Two rows of balls roll round this fixed ring in a small track roller. All positions are from the carriage plate, on which its rear end bears. A stud with a seat of 15.002 to 15.010 mm is pressed through it, and the stud's 18.5 mm head, with a 0.5 mm fillet beneath, clamps the front end at 17.5 mm with 18.8 kN. Each row has eight 5.953 mm balls on a 25.3 mm pitch circle, at 6.3 and 12.4 mm; this ring provides 0.0025 mm of the clearance across them, measured with the stud in place. Rubber lips with a free bore of 20.2 mm rub on it near 2.2 and 16.5 mm and need 0.1 to 0.3 mm of squeeze a side. Cages of 23.5 mm bore turn around it. One row may carry 2.6 kN. It runs in grease at -10 to 80 °C, and 50,000 are made a year.

Rolling contact calls for hard, clean steel: 100Cr6, forged, turned, hardened to about 60 HRC and ground on faces, bore, lands and raceways.

The raceways have a radius of 3.1 mm, 0.52 of the ball's diameter, and are about 1.1 mm deep, so their flanks also take side load. The bore is ground to 14.992 to 15.000 mm, which gives a mean interference of 0.01 mm on the stud. That swells the raceways by 0.01 × 15 / 19.35 = 0.008 mm, so they are ground that much smaller, to 19.337 mm. The wall beneath is 2.2 mm.

The shoulders are 21.5 mm across, which leaves 1 mm a side to the cages. They step down to 20.5 mm lands, where each lip is squeezed by 0.15 mm a side. The 0.2 mm end chamfers start at 20.1 mm, just inside the lip's free bore, and lead it on. The bore's 0.6 mm chamfers clear the stud's fillet.

The model, in OpenSCAD:

```openscad
// Inner ring. The origin is midway between the ball rows, 9.35 mm from the carriage plate; +Z points to the stud's head.

$fn = 96;

BALL_D = 5.953;  // 15/64 inch, grade 5
PITCH_D = 25.3;
ROW = 3.05;  // from the origin to each row
RACE_R = 3.1;  // 0.52 x ball
PLAY = 0.005;  // radial clearance, class C2; the balls are matched to the raceways with the stud already pressed in
BORE_D = 15;  // the inner ring's bore
PRESS = 0.01;  // its mean interference on the stud's k5 seat
SWELL = PRESS * BORE_D / (PITCH_D - BALL_D);  // the stud stretches the inner raceways by this; they are ground that much under
INNER_RACE_D = PITCH_D - BALL_D - PLAY / 2 - SWELL;
WIDTH = 16.3;  // of the outer ring, which is centred on the origin; the front faces are flush
FACE = WIDTH / 2;
LAND_D = 20.5;  // the seal lip slides here
LAND_Z = 6.2;
INNER_SHOULDER_D = 21.5;
INNER_WIDTH = 17.5;  // it stands out at the rear and keeps the tread clear of the carriage
MOUNT_Z = FACE - INNER_WIDTH;  // the face that bears on the carriage
BORE_CHAMFER = 0.6;  // clears the stud's fillet
EDGE = 0.2;

step = (INNER_SHOULDER_D - LAND_D) / 2;

module ring() {
    polygon([
        [BORE_D / 2 + BORE_CHAMFER, MOUNT_Z],
        [LAND_D / 2 - EDGE, MOUNT_Z],
        [LAND_D / 2, MOUNT_Z + EDGE],
        [LAND_D / 2, -LAND_Z],
        [INNER_SHOULDER_D / 2, step - LAND_Z],
        [INNER_SHOULDER_D / 2, LAND_Z - step],
        [LAND_D / 2, LAND_Z],
        [LAND_D / 2, FACE - EDGE],
        [LAND_D / 2 - EDGE, FACE],
        [BORE_D / 2 + BORE_CHAMFER, FACE],
        [BORE_D / 2, FACE - BORE_CHAMFER],
        [BORE_D / 2, MOUNT_Z + BORE_CHAMFER],
    ]);
}

module raceways() {
    for (z = [ROW, -ROW])
        translate([INNER_RACE_D / 2 + RACE_R, z])
            circle(r = RACE_R);
}

rotate_extrude()
    difference() {
        ring();
        raceways();
    }
```
